- Top of a small outrunner's rotor: passes torque from the magnet ring to the shaft. 240,000 a year.
- Heights from the motor's mounting face.
- Shaft: 1.0 mm, with a collar whose top is at 6.5 and a knurl of 1.08 mm from there to 7.7.
- Magnet ring: 8.5 mm bore (H6), 9.2 mm outside, top at 6.4.
- Magnets: twelve, evenly spaced on the ring's bore, 1.6 mm wide and 0.6 mm thick, tops at 5.3. They must be spaced accurately while their glue sets.
- Stator inside: 7.0 mm diameter up to 5.2; coils up to 5.75, within 3.1 mm radius.
- Propeller hub: rests at 8.2.
- Duty: 1.4 mN m, 54,000 rpm. The coils are cooled by air through the motor.

At 54,000 rpm runout matters most, so spigot, recess, shaft hole and crown are turned in one chucking from aluminium 6061-T6. A mill then opens the notches and windows, and the part is anodised.

The spigot is 8.52 mm, giving 0.002 to 0.02 mm of interference in the ring. Its lower edge has twelve notches, 1.65 mm wide and 0.5 mm deep. Each takes the top of a magnet, so the cap is its own spacing jig. Above them 1.1 mm of full spigot remains for the press fit.

The recess is 7.5 mm wide and ends at 6.5, so it clears the stator by 0.25 mm all round and the coils by 0.75 mm.

The top thickens from 0.5 mm at the rim to 1.1 mm near the middle. A 3 mm boss lengthens the shaft hole to 1.7 mm and seats the propeller. Three arc-shaped windows 1.5 mm wide, with a 1.3 mm hole between each pair, let air reach the copper.

CAD program (CadQuery, mm):

```python
"""Bell cap."""

import math

import cadquery as cq

SHAFT_D = 1
SHAFT_COLLAR_T = 0.4
TUBE_TOP = 5.6
LEAD_IN = 0.1
BUSH_FLANGE_T = 0.25
WASHER_T = 0.25
SHAFT_COLLAR_Z = TUBE_TOP + BUSH_FLANGE_T + WASHER_T
BELL_D = 9.2
BELL_BORE = 8.5
BELL_TOP = 6.4
POLES = 12
MAGNET_WIDTH = 1.6
MAGNET_TOP, NOTCH_DEPTH, NOTCH_WIDTH = 5.3, 0.5, MAGNET_WIDTH + 0.05  # a notch in the cap's spigot spaces each magnet
CAP_SPIGOT_Z, CAP_PRESS, CAP_RECESS_D, CAP_CEILING = MAGNET_TOP - NOTCH_DEPTH, 0.02, 7.5, SHAFT_COLLAR_Z + SHAFT_COLLAR_T
CAP_RIM_TOP, CAP_CROWN_D, CAP_CROWN_Z, CAP_BOSS_D, CAP_TOP = 7, 4.4, 7.6, 3, 8.2
CAP_CHAMFER, WINDOW_R, WINDOW_WIDTH, WINDOW_ARC, EYE_D = 0.25, 2.9, 1.5, 40, 1.3


def turned(profile):
    """A solid revolved about z, from (radius, height) corners."""
    return cq.Workplane("XZ").polyline(profile).close().revolve(360, (0, 0, 0), (0, 1, 0))


def polar(radius, angle):
    """The (x, y) point at a radius and an angle in degrees."""
    return radius * math.cos(math.radians(angle)), radius * math.sin(math.radians(angle))


spigot_r = (BELL_BORE + CAP_PRESS) / 2
cap = turned([
    (SHAFT_D / 2, CAP_CEILING + LEAD_IN), (SHAFT_D / 2 + LEAD_IN, CAP_CEILING), (CAP_RECESS_D / 2, CAP_CEILING), (CAP_RECESS_D / 2, CAP_SPIGOT_Z),
    (spigot_r - LEAD_IN, CAP_SPIGOT_Z), (spigot_r, CAP_SPIGOT_Z + LEAD_IN), (spigot_r, BELL_TOP), (BELL_D / 2, BELL_TOP), (BELL_D / 2, CAP_RIM_TOP - CAP_CHAMFER),
    (BELL_D / 2 - CAP_CHAMFER, CAP_RIM_TOP), (CAP_RECESS_D / 2, CAP_RIM_TOP), (CAP_CROWN_D / 2, CAP_CROWN_Z), (CAP_BOSS_D / 2, CAP_CROWN_Z),
    (CAP_BOSS_D / 2, CAP_TOP), (SHAFT_D / 2, CAP_TOP)])
notches = (
    cq.Workplane("XY", origin=(0, 0, CAP_SPIGOT_Z))
    .polarArray(spigot_r, 0, 360, POLES)
    .rect(2, NOTCH_WIDTH)
    .extrude(NOTCH_DEPTH)
)
cap = cap.cut(notches)

# Three wide cooling windows, and an eye in each spoke
inner_r, outer_r = WINDOW_R - WINDOW_WIDTH / 2, WINDOW_R + WINDOW_WIDTH / 2
window = (
    cq.Workplane("XY")
    .moveTo(*polar(outer_r, -WINDOW_ARC / 2))
    .threePointArc((outer_r, 0), polar(outer_r, WINDOW_ARC / 2))
    .tangentArcPoint(polar(inner_r, WINDOW_ARC / 2), relative=False)
    .threePointArc((inner_r, 0), polar(inner_r, -WINDOW_ARC / 2))
    .tangentArcPoint(polar(outer_r, -WINDOW_ARC / 2), relative=False)
    .close()
    .extrude(CAP_TOP)
)
for k in range(3):
    cap = cap.cut(window.rotate((0, 0, 0), (0, 0, 1), 120 * k))
eyes = cq.Workplane("XY").polarArray(WINDOW_R, 60, 360, 3).circle(EYE_D / 2).extrude(CAP_TOP)
cap = cap.cut(eyes)

result = cap
```
